A racing quadcopter needs a lid for its electronics cell that also serves as the deck for its camera pod. Take the lid's centre as datum, with x to the right and y forward. Four frame posts push up tabs of 4.6 x 1.5 mm, each 24.4 mm out on an axis; the one at the front lies 39.8° anticlockwise from x, and the pattern repeats every 90°. M2 screws 18.0 mm out on the axes pull the lid down with about 26 N each. Two upright pod plates, 1.0 mm thick, stand at x = ±7.5 mm with 4.6 mm tabs at y = ±8.5 mm, and an M2 screw comes up for each at x = ±7.8 mm, y = 0. Radio units sit on 9 mm square foam tape at y = -2 mm above and y = 4.6 mm below. Leads must pass near the front and the rear. Build 300 a year, as light as possible.

The lid is a flat piece with many openings, so it is laser-cut from 1.0 mm aluminium 7075-T6, then tumbled and anodised. A diamond with four lobes, 56.8 mm from tip to tip, puts metal over the posts and little elsewhere.

Each lobe has an X of 1.7 mm slots. One slot takes the post's tab and the other stays empty. The 0.3 mm lead-ins are on the underside, because the lid is lowered onto the posts. The laser can't cut them, so a 90° cutter mills them before the lid is tumbled.

The pod tabs enter slots of 1.2 x 5.9 mm. Between them lie four windows, 10.4 mm wide, which leave 1.7 mm of metal beside those slots. The front and rear windows are the longest, 5.4 and 8.0 mm, and let the leads through. The bars between the windows give the foam tape its hold. A large opening on each side wraps round the screw's boss and saves more mass. All screw holes are 2.2 mm, a clearance fit for M2.

The part in FreeCAD (millimetres):

```python
"""Top plate: the lid, with z = 0 at its underside.

The frame is woven of four bowed strips. They cross under the lobes, and each post is part of one strip.
"""

import FreeCAD as App
import Part
from FreeCAD import Vector
from math import asin, degrees, sqrt

STRIP_T = 1.5
PLATE = 1.0
ARMS = {"front right": 45, "front left": 135, "rear left": 225, "rear right": 315}
STACK = 25.5  # standard 25.5 x 25.5 M2 flight stack
STACK_R = STACK / sqrt(2)
M2_CLEAR = 2.2
LEAD_IN = 0.3  # on the underside of each crossing's slots
CROSS = 17.25  # the strips cross at (CROSS, CROSS) in their own axes
BOW_R = 190.0  # an arc to each side, then straight
SLOT_PLAY = 0.2
SLOT_W, SLOT_L, SLOT_R = STRIP_T + SLOT_PLAY, 5.9, 0.55  # takes a tab; the round ends clear its corners
LOBE_W, LOBE_END, LOBE_R = 8.2, 28.4, 2.6
PLATE_SIDE = 37.2
BAY_DIAGONAL = 23.3
BOSS_W, BOSS_IN, BOSS_R = 7.4, 15.0, 2.0
WINDOW_R = 0.8
DECK_WINDOW_W, DECK_WINDOWS = 10.4, [(-14.8, -6.8), (-4.5, -0.5), (2.5, 6.5), (9.4, 14.8)]  # from y to y; the outer two are the leads' ways
DECK_SIDE_X = 10.1
POD_GAP = 14.0  # standard 14 mm nano camera
POD_X = (POD_GAP + PLATE) / 2
POD_SCREW_X = POD_X + 0.3  # outward of the side's middle, so that screw and nut clear the transmitter
POD_TAB_Y = 8.5

Z = Vector(0, 0, 1)


def rounded_rectangle(length, width, radius, z=0.0):
    """A wire round the z axis, with its length along x."""
    x, y = length / 2 - radius, width / 2 - radius
    corners = [(x, y, 0), (-x, y, 90), (-x, -y, 180), (x, -y, 270)]
    arcs = [Part.makeCircle(radius, Vector(cx, cy, z), Z, start, start + 90) for cx, cy, start in corners]
    edges = []
    for arc, following in zip(arcs, arcs[1:] + arcs[:1]):
        edges += [arc, Part.makeLine(arc.valueAt(arc.LastParameter), following.valueAt(following.FirstParameter))]
    return Part.Wire(edges)


def rounded_block(length, width, radius):
    """A rounded rectangle as thick as the plate."""
    return Part.Face(rounded_rectangle(length, width, radius)).extrude(Z * PLATE)


def round_corners(shape, diagonal, radius):
    """Fillets the upright edges that lie on the diamond with corners at the diagonal."""
    edges = []
    for edge in shape.Edges:
        middle = edge.CenterOfMass
        if abs(middle.z - PLATE / 2) < 0.01 and abs(abs(middle.x) + abs(middle.y) - diagonal) < 0.01:
            edges.append(edge)
    return shape.makeFillet(radius, edges)


def plate_outline():
    """A diamond with a lobe over each crossing."""
    diamond = Part.makeBox(PLATE_SIDE, PLATE_SIDE, PLATE, Vector(-PLATE_SIDE / 2, -PLATE_SIDE / 2, 0))
    diamond.rotate(Vector(0, 0, 0), Z, 45)
    lobes = rounded_block(2 * LOBE_END, LOBE_W, LOBE_R)
    outline = diamond.multiFuse([lobes, lobes.rotated(Vector(0, 0, 0), Z, 90)]).removeSplitter()
    return round_corners(outline, PLATE_SIDE / sqrt(2), 2.0)


def crossing_places():
    lean = degrees(asin(CROSS / BOW_R))
    return [
        App.Placement(Vector(0, 0, 0), App.Rotation(Z, angle))
        * App.Placement(Vector(side * CROSS, CROSS, 0), App.Rotation(Z, -side * lean))
        for angle in ARMS.values()
        for side in (-1, 1)
    ]


def crossing_slots():
    """An X at each crossing, along both strips, with a chamfer round its underside. Only one of the two has a tab here."""
    wide = rounded_rectangle(SLOT_L + 2 * LEAD_IN, SLOT_W + 2 * LEAD_IN, SLOT_R + LEAD_IN)
    narrow = rounded_rectangle(SLOT_L, SLOT_W, SLOT_R, LEAD_IN)
    lead_in = Part.makeLoft([wide, narrow], True, True)
    slot = lead_in.fuse(Part.Face(narrow).extrude(Z * (PLATE - LEAD_IN)))
    return [slot.transformed(place.toMatrix()) for place in crossing_places()]


def side_windows():
    """The openings beside the deck with no notch to start a crack: every inside corner of the plate gets the radius."""
    half = BAY_DIAGONAL - DECK_SIDE_X
    points = [
        Vector(DECK_SIDE_X, -half, 0),
        Vector(BAY_DIAGONAL, 0, 0),
        Vector(DECK_SIDE_X, half, 0),
        Vector(DECK_SIDE_X, -half, 0),
    ]
    side = Part.Face(Part.makePolygon(points)).extrude(Z * PLATE)
    boss = rounded_block(LOBE_END - BOSS_IN, BOSS_W, BOSS_R).translated(Vector((BOSS_IN + LOBE_END) / 2, 0, 0))
    window = round_corners(side.cut(boss), BAY_DIAGONAL, WINDOW_R)
    return [window, window.rotated(Vector(0, 0, 0), Z, 180)]


openings = crossing_slots() + side_windows()
for start, end in DECK_WINDOWS:
    window = rounded_block(DECK_WINDOW_W, end - start, 1.5)
    openings.append(window.translated(Vector(0, (start + end) / 2, 0)))
for x in (-POD_X, POD_X):
    for y in (-POD_TAB_Y, POD_TAB_Y):
        openings.append(rounded_block(PLATE + SLOT_PLAY, SLOT_L, SLOT_R).translated(Vector(x, y, 0)))

holes = [(STACK_R, 0), (0, STACK_R), (-STACK_R, 0), (0, -STACK_R), (-POD_SCREW_X, 0), (POD_SCREW_X, 0)]
for x, y in holes:
    openings.append(Part.makeCylinder(M2_CLEAR / 2, PLATE + 2, Vector(x, y, -1)))

result = plate_outline().cut(openings)
Part.show(result)
```
